The mop roller of a floor robot is driven from inside. Your part carries the gearmotor in there, fixed to the head's end wall, and the roller's open end turns on it.

Measure along the roller's axis from the end wall's outer face, inward positive. The wall has a 27.4 mm hole on the axis, open at the bottom, as the wall ends 12 mm below the axis. Outside it, two bosses for 2.2 mm screws end at −6, each 12.5 mm to the side of the axis and 13.5 mm above it.

The motor is 22 mm in diameter and 56 long; its output face must sit at 54. That face has a 4 mm shaft and two M2 threads 8 mm from the axis. A 4 × 8 × 2 lip seal goes in front of it. A coupling starts at 58.5. The roller's nylon bush, bore 25.84 narrowing to 25.67 at its inner end, covers 7.7 to 17; beyond it the roller's bore is 27.6.

Peak torque is 0.4 N m and speed up to 210 rpm, in dirty water. 10,000 a year.

Between a 22 mm motor and a 25.8 mm bush there is under 2 mm of wall, and its outside is a running surface. Acetal suits both: it runs wet against nylon and hardly swells. Injection moulding makes the tube, end wall and mounting ears in one.

The bore is 22.2 mm at the inner end and widens toward the mouth for release. The outside tapers from the shoulder to the tip for release. Under the bush it goes from 25.62 to 25.45 mm; the bush's bore narrows alike, which leaves about 0.1 mm of radial play all along. The wall is about 1.3 mm from the bush to the tip. A shoulder just outside the bush, 0.4 mm from it, limits how far the roller can drift.

The inner end is closed by a 2 mm wall that carries the motor's two screws and holds the lip seal in an 8 mm hole, so water stays out of the motor along the shaft. The screws' 2.3 mm holes also lead to the motor's face, behind that seal; a locking patch on the threads closes only the motor's own holes, so put sealant under both heads. At the root, two ears 2 mm thick reach the bosses and pass the torque to them.

CAD program (build123d, mm):

```python
"""Motor sleeve. Holds the mop motor inside the roller; the roller's bush runs on its root.

z runs inward along the roller's axis from the roller's middle, so the end wall's outer face is at z = -94; y is up."""

import math
from build123d import *

WALL = 2.0
DRAFT = 0.6
SMALL_CLEAR = 2.5
SIDES = (1, -1)  # either side of the roller's axis
MOP_Y = -117
ROLLER_Z = 40
MOP_X = 85
MOP_BUSH_FLANGE = 1.3
MOP_JOURNAL_D = 25.6
SMALL_MOTOR_D = 22
SMALL_MOTOR_SCREW = 8
SLEEVE_X, SLEEVE_D, SLEEVE_SCREWS = (-102, -38), 27.2, [(MOP_Y + s * 12.5, ROLLER_Z + 13.5) for s in SIDES]


def poly(*corners):
    """A polygon through corners (u, v) or (u, v, radius)."""
    points = [c[:2] for c in corners]
    turn = sum(a[0] * b[1] - a[1] * b[0] for a, b in zip(points, points[1:] + points[:1]))
    with BuildSketch(mode=Mode.PRIVATE) as sketch:
        Polygon(*(points if turn > 0 else points[::-1]), align=None)
        for u, v, r in (c for c in corners if len(c) == 3 and c[2]):
            fillet(sketch.vertices().sort_by_distance((u, v, 0))[0], r)
    return sketch.sketch


def discs(d, spots=((0, 0),)):
    with BuildSketch(mode=Mode.PRIVATE) as sketch:
        with Locations(*spots):
            Circle(d / 2)
    return sketch.sketch


def polar(r, angles, centre=(0, 0)):
    return [(centre[0] + r * math.cos(math.radians(a)), centre[1] + r * math.sin(math.radians(a))) for a in angles]


def prism(sketch, start, end, draft=DRAFT, on=Plane.XY):
    """The sketch drawn from start to end along the world axis that is square to the plane, narrowing by the draft."""
    way = sum(on.z_dir)
    solids = []
    for face in sketch.faces():
        face = face if face.normal_at().Z > 0 else -face
        solid = extrude(face, abs(end - start), taper=draft, mode=Mode.PRIVATE).solid()
        solids.append(on.offset(start * way).location * (solid if (end - start) * way > 0 else solid.mirror(Plane.XY)))
    return Part(solids)


def pad(sketch, start, end, draft=DRAFT, on=Plane.XY):
    add(prism(sketch, start, end, draft, on))


def pocket(sketch, start, end, draft=DRAFT, on=Plane.XY):
    add(prism(sketch, start, end, draft, on), mode=Mode.SUBTRACT)


def holes(spots, d, start, end, on=Plane.XY):
    pocket(discs(d, spots), start, end, 0, on)


def turned(*corners, at=Location(), mode=Mode.ADD):
    """A profile of corners (radius, z) revolved about z."""
    add(at * revolve(Plane.XZ * poly(*corners), Axis.Z, mode=Mode.PRIVATE), mode=mode)


root, tip = SLEEVE_X
ears = [(y - MOP_Y, z - ROLLER_Z) for y, z in SLEEVE_SCREWS]
r, bore, journal = SLEEVE_D / 2, SMALL_MOTOR_D / 2 + 0.1, MOP_JOURNAL_D / 2
shoulder = -MOP_X - MOP_BUSH_FLANGE - 0.4
with BuildPart() as part:
    turned((bore + 0.6, root), (r + 0.1, root), (r - 0.08, shoulder), (journal + 0.02, shoulder), (journal - 0.45, tip - 1), (journal - 1, tip), (4, tip), (4, tip - WALL), (bore, tip - WALL))
    u, v = ears[0]
    pad(poly((-12, 0), (12, 0), (u + 4.5, v + 3.6, 3.5), (-u - 4.5, v + 3.6, 3.5)) - discs(SLEEVE_D - 1), root, root + WALL, 0)
    holes(ears, SMALL_CLEAR, root, root + WALL)
    holes(polar(SMALL_MOTOR_SCREW, (0, 180)), 2.3, tip - WALL, tip)

result = part.part
```
